- Wipes the floor behind a robot cleaner, fed with water from above.
- It hangs under a flat plate whose underside is 4.6 mm above the floor. The plate is 190 mm wide and 95 deep; its front corners are cut off by 21 × 23 mm, and its rear edge is an arc of radius 155 about the robot's centre, 60 mm ahead of the plate's front edge.
- Hook tapes 0.8 mm thick on the plate: two of 70 × 25 mm and one of 140 × 10 along the front.
- Water comes from three holes, 14 mm behind the front edge.
- Drag up to 15 N; peeled off and machine-washed often.
- 100,000 a year with the robots, besides spares.

Loops for the hook tape, a pile that holds water and easy washing all point to a microfibre fabric. One flat piece needs no sewing: a heated steel-rule die cuts it from sheet and fuses its edge, which would fray in the wash if it were cut cold.

Nothing but the cloth's own thickness presses it on the floor, so that is the size that matters. At 5 mm under a plate 4.6 mm high, the pile is squeezed by 0.4 mm, and by 1.2 under the tapes. A much thicker cloth would take weight off the drive wheels.

The outline is that of the plate, so the full 190 mm wipes and no loose edge can fold under. Its corners are rounded at 6 mm, where a sharp corner would fray and lift first. The tapes cover 49 cm² together, so 15 N of drag is only 0.003 MPa of shear, and the cloth still peels off from one corner.

The model, in OpenSCAD:

```openscad
// Mop cloth, not yet squeezed. The origin lies on the floor under the robot's centre, 60 mm ahead of the cloth's front edge; the front is +y.

$fn = 360;

R_REAR = 160;
REAR_CHAMFER = 6;
CASSETTE_HALF = 102;
Y_CASSETTE = -56;
LEDGE = 6;
CLOTH = 5;
Y_MOP = Y_CASSETTE - 4;

// A closed outline from its right half.
function twinned(right_half) = concat(
    right_half,
    [for (i = [len(right_half) - 1 : -1 : 0]) [-right_half[i][0], right_half[i][1]]]
);

module mop_plan() {
    half = CASSETTE_HALF - LEDGE - 1;
    offset(r = 6)
        offset(delta = -6)
            intersection() {
                polygon(twinned([[half - 21, Y_MOP], [half, Y_MOP - 23], [half, -170]]));
                circle(r = R_REAR - REAR_CHAMFER + 1);
            }
}

linear_extrude(height = CLOTH)
    mop_plan();
```
